- Holds the shoulder gearmotor of a bench robot on the turret floor, and sets the tension of its chain.
- Datum: the point on the floor below the motor's axis. x points forward, and the motor's face is z = 0 with its shaft toward +z.
- Motor: 52 mm across, axis 32.05 mm above the floor, 28 mm pilot, four M5 threads on a 40 mm circle.
- Chain: its taut run pulls 840 N at z = 15.4, forward and upward: at 47.7° when it lifts the arm, at 29.3° when it drives the arm the other way.
- Adjustment: 3 mm each way along x. It must not creep under the pull.
- Floor: a groove along x, 8.1 wide and 3.5 deep, centred on z = 0. M5 threads at x = -51 and -35, z = 23. A 6 mm pin, 9 mm high, at x = -52, z = 11.
- Room: a wall at z = 33. From z = 8 a fixed chain guard surrounds the motor's axis at 27 mm radius. The guard's back, a 1 mm sheet of the same radius, lies on the bracket's front face under the motor's screws.
- 150 a year.

The pull is large and off to one side, so I want one stiff angle rather than a bent sheet. It is milled from a 6061-T6 block.

An 8 mm wide, 3 mm deep tongue slides in the groove and keeps the motor square. The forward part of the pull is at most 840 x cos 29.3° = 730 N. I don't leave that to friction. An M5 jack screw in the 10 mm thick heel bears on the back of the floor's pin, and both sets and keeps the tension. Two slots for M5 screws then clamp the heel.

The web is 8 mm thick. A 53 mm pocket, 4 mm deep, takes the motor's end and leaves 4 mm under its screws. From the back of that seat the web slopes down to the end of the heel, against the tilting.

The toe is only 4 mm thick, to pass 1.05 mm below the chain guard. The guard has 0.25 mm of play each way at both of its screws. They stand 66 mm apart, and this spot lies 79 mm behind their middle, so the guard can tilt and drop by 0.5 / 66 x 79 = 0.6 mm here. A 5 mm toe would clear it by only 0.05 mm and a 4.5 mm one by 0.55 mm, and the two could touch. This spot must be checked on the first set.

The model, in FreeCAD:

```python
"""Shoulder bracket."""

import math
import FreeCAD as App
import Part
from FreeCAD import Vector

CLEAR = {2: 2.4, 3: 3.4, 4: 4.5, 5: 5.5, 6: 6.6}  # ISO 273 medium
TAKE_UP = 6
SHOULDER = (64, 371)
FLOOR_Y = 245
FLOOR_T = 12
FLOOR_TOP = FLOOR_Y + FLOOR_T
CHAIN_PITCH = 9.525
SPROCKET_N = 25
CHAIN_PINION_N = 11
CHAIN_N = 46
SHOULDER_MOTOR_WAY = -141.5  # seen from the shoulder
MOTOR_D, MOTOR_BOSS, MOTOR_PCD, MOTOR_SCREW = 52, 28, 40, 5
X0, HEEL, X1, FOOT = -66, -26, 30, 32  # heel: where the thick part of the foot ends
SLOTS, JACK = [(-51, 23), (-35, 23)], (-52, 11)  # along, across
BRACKET_T, HEEL_T, TOE_T, TONGUE, JACK_PIN_D = 4, 10, 4, 3, 6  # the web is twice as thick round the motor's seat; the toe passes below the chain guard


def polar(r, turn, about=(0, 0)):
    return about[0] + r * math.cos(math.radians(turn)), about[1] + r * math.sin(math.radians(turn))


def ring(pcd, count, start=0, about=(0, 0)):
    return [polar(pcd / 2, start + 360 * k / count, about) for k in range(count)]


def solve(error, low, high):
    for _ in range(50):
        middle = (low + high) / 2
        low, high = (middle, high) if error(middle) * error(low) > 0 else (low, middle)
    return low


def chain_length(c):
    """The chain's length in pitches, with its two sprockets c apart."""
    big, small = (CHAIN_PITCH / 2 / math.sin(math.pi / n) for n in (SPROCKET_N, CHAIN_PINION_N))
    leave = math.acos((big - small) / c) / math.pi
    run = math.sqrt(c ** 2 - (big - small) ** 2) / CHAIN_PITCH
    return 2 * run + SPROCKET_N * (1 - leave) + CHAIN_PINION_N * leave


def prism(points, z, height):
    corners = [Vector(x, y, z) for x, y in points]
    return Part.Face(Part.makePolygon(corners + corners[:1])).extrude(Vector(0, 0, height))


def bore(x, y, z, d, depth):
    return Part.makeCylinder(d / 2, depth, Vector(x, y, z))


def slot(x, z, length, width):
    """A slot along x, up through the foot; length is between the centres."""
    a, b, r = x - length / 2, x + length / 2, width / 2
    edges = [
        Part.LineSegment(Vector(a, 0, z - r), Vector(b, 0, z - r)).toShape(),
        Part.Arc(Vector(b, 0, z - r), Vector(b + r, 0, z), Vector(b, 0, z + r)).toShape(),
        Part.LineSegment(Vector(b, 0, z + r), Vector(a, 0, z + r)).toShape(),
        Part.Arc(Vector(a, 0, z + r), Vector(a - r, 0, z), Vector(a, 0, z - r)).toShape(),
    ]
    return Part.Face(Part.Wire(edges)).extrude(Vector(0, HEEL_T, 0))


motor_at = polar(solve(lambda c: chain_length(c) - CHAIN_N, 70, 200), SHOULDER_MOTOR_WAY, SHOULDER)
front = [(28, 36)]

# both ends of the tongue, its ramp included
start, end = X0 + 7, X1
axle, r = (0, motor_at[1] - FLOOR_TOP), MOTOR_D / 2 + 3

web = prism([(X0, 0), (start, 0), (start + TONGUE, -TONGUE), (end, -TONGUE), (end, TOE_T), *front, axle, polar(r, 150, axle), (X0, HEEL_T)], -BRACKET_T, 2 * BRACKET_T)
seat = Part.makeCylinder(r, 2 * BRACKET_T, Vector(*axle, -BRACKET_T))
seat.rotate(Vector(*axle, 0), Vector(0, 0, 1), 180)  # keeps the seam inside the web

foot = prism([(X0, 0), (end, 0), (end, TOE_T), (HEEL + 8, TOE_T), (HEEL, HEEL_T), (X0, HEEL_T)], 0, FOOT)
corner = Vector(HEEL + 8, TOE_T, FOOT / 2)
foot = foot.makeFillet(9, [e for e in foot.Edges if e.CenterOfMass.distanceToPoint(corner) < 0.01])

angle = web.multiFuse([seat, foot]).removeSplitter()

angle = angle.cut(bore(*axle, -BRACKET_T, MOTOR_D + 1, BRACKET_T))
angle = angle.cut(bore(*axle, 0, MOTOR_BOSS + 0.1, BRACKET_T))
for x, y in ring(MOTOR_PCD, 4, 45, axle):
    angle = angle.cut(bore(x, y, 0, CLEAR[MOTOR_SCREW], BRACKET_T))
for x, z in SLOTS:
    angle = angle.cut(slot(x, z, TAKE_UP, CLEAR[5]))
angle = angle.cut(slot(*JACK, TAKE_UP, CLEAR[JACK_PIN_D]))
angle = angle.cut(Part.makeCylinder(5 / 2, JACK[0] - X0, Vector(X0, HEEL_T / 2, JACK[1]), Vector(1, 0, 0)))

result = angle
Part.show(result)
```
